- Seals the end faces of an actuator's aluminium guide tube, one at each end: 40,000 a year.
- Tube end, measured from the tube's axis: a round of 17.8 mm radius with a flat-sided channel on one side, 13.4 mm high and reaching 33 mm. The wall is 2.8 mm in the round and 1.5 mm in the channel; outer corners 1 mm.
- Opposite face: a flat shoulder in plastic, which stops 1.2 mm from the tube's end once assembled. It reaches 1.35 mm inward from the tube's outline at one end and 1.05 mm at the other. A plastic wall surrounds the joint, at most 0.1 mm outside that outline.
- A plastic spigot passes through the opening at one end, a switch board and the moving drive nut at the other, so nothing may reach inside the channel's wall.
- Static joint, splash water to IP44, grease nearby, 5 to 40 °C.

The joint is a fixed 1.2 mm gap between two flat faces, so a flat gasket does it. An O-ring would need a groove, and a 1.5 mm wall has no room for one.

The gasket is 1.6 mm thick, so the gap squeezes it by 25 %. Its outside follows the tube's outline. It is 1 mm wide, which leaves room for the squeeze: rubber keeps its volume, so the section of 1.56 mm² becomes 1.3 mm wide at a height of 1.2 mm, inside the 1.5 mm wall. Where there is no room outside and both faces grip the rubber, it reaches about 1.45 mm at mid-height (1 + 1.5 × 0.3), which is still inside. A gasket 1.35 mm wide with 0.5 mm rounding would clear the channel's inner wall by 0.15 mm only until it is squeezed. Its 2.05 mm² would become 1.71 mm wide. Even with 0.1 mm of room outside, it would bulge 0.1 mm past the channel's inner wall on average and more at mid-height, where it could touch the board and the nut. At 1 mm the free gasket also lies wholly on both shoulders. Both ends of the tube have the same outline and gap, so one mould serves both.

EPDM stands up to water and cleaning; the grease has to be a grade that is safe on it. The gasket is compression moulded, parted on one face. The edges of the other face are rounded by 0.3 mm.

The model, in OpenSCAD:

```openscad
/* Socket seal. */

$fn = 96;

GASKET = 1.6;
TUBE_R = 17.8;
TUBE_WALL = 1.5;
CHANNEL_HEIGHT = 13.4;
CHANNEL_REACH = 33;
EDGE_R = 0.3;
EDGE_STEPS = 12;
eps = 0.01;

function arc(centre, r, from, to, steps) =
    [for (i = [0:steps]) let (a = from + (to - from) * i / steps)
        centre + r * [cos(a), sin(a)]];

// A round with a flat-sided channel toward -Y, counterclockwise.
function keyhole(r, height, reach, corner, throat) =
    let (
        w = height / 2,
        x = w + throat,
        y = -sqrt(pow(r + throat, 2) - x * x),
        a = atan2(y, x),
        n = 2 * $fn,
        q = $fn / 4
    )
    concat(
        // the throat arcs supply the two ends of the round
        [for (i = [1:n - 1]) let (t = a + (180 - 2 * a) * i / n) r * [cos(t), sin(t)]],
        arc([-x, y], throat, -a, 0, q),
        arc([-w + corner, -reach + corner], corner, 180, 270, q),
        arc([w - corner, -reach + corner], corner, 270, 360, q),
        arc([x, y], throat, 180, 180 + a, q)
    );

// The tube's outline grown by grow, then offset by d with its arcs kept concentric.
function tube_outline(grow = 0, d = 0) =
    keyhole(
        TUBE_R + grow + d,
        CHANNEL_HEIGHT + 2 * (grow + d),
        CHANNEL_REACH + grow + d,
        max(1 + grow, 0.4) + d,
        max(1 - abs(grow), 0.6) - d
    );

// Skin through outlines of equal length, levels = [[z, outline], ...] from the bottom up.
module loft(levels) {
    n = len(levels[0][1]);
    m = len(levels);
    polyhedron(
        points = [for (l = levels) for (p = l[1]) [p[0], p[1], l[0]]],
        faces = concat(
            [[for (i = [0:n - 1]) i]],
            [[for (i = [n - 1:-1:0]) (m - 1) * n + i]],
            [for (k = [0:m - 2]) for (i = [0:n - 1]) let (j = (i + 1) % n)
                [k * n + i, (k + 1) * n + i, (k + 1) * n + j]],
            [for (k = [0:m - 2]) for (i = [0:n - 1]) let (j = (i + 1) % n)
                [k * n + i, (k + 1) * n + j, k * n + j]]
        )
    );
}

// Levels of the rounded bottom edge; side is -1 to draw in, 1 to flare out.
function rounded_edge(grow, side) =
    [for (i = [0:EDGE_STEPS]) let (a = 90 * i / EDGE_STEPS)
        [EDGE_R * (1 - cos(a)), tube_outline(grow, side * EDGE_R * (1 - sin(a)))]];

module outside() {
    loft(concat(
        rounded_edge(0, -1),
        [[GASKET, tube_outline()]]
    ));
}

module opening(grow) {
    loft(concat(
        [[-eps, tube_outline(grow, EDGE_R)]],
        rounded_edge(grow, 1),
        [[GASKET + eps, tube_outline(grow)]]
    ));
}

difference() {
    outside();
    opening(0.5 - TUBE_WALL);  // 1 mm wide; the squeeze spreads it to 1.3
}
```
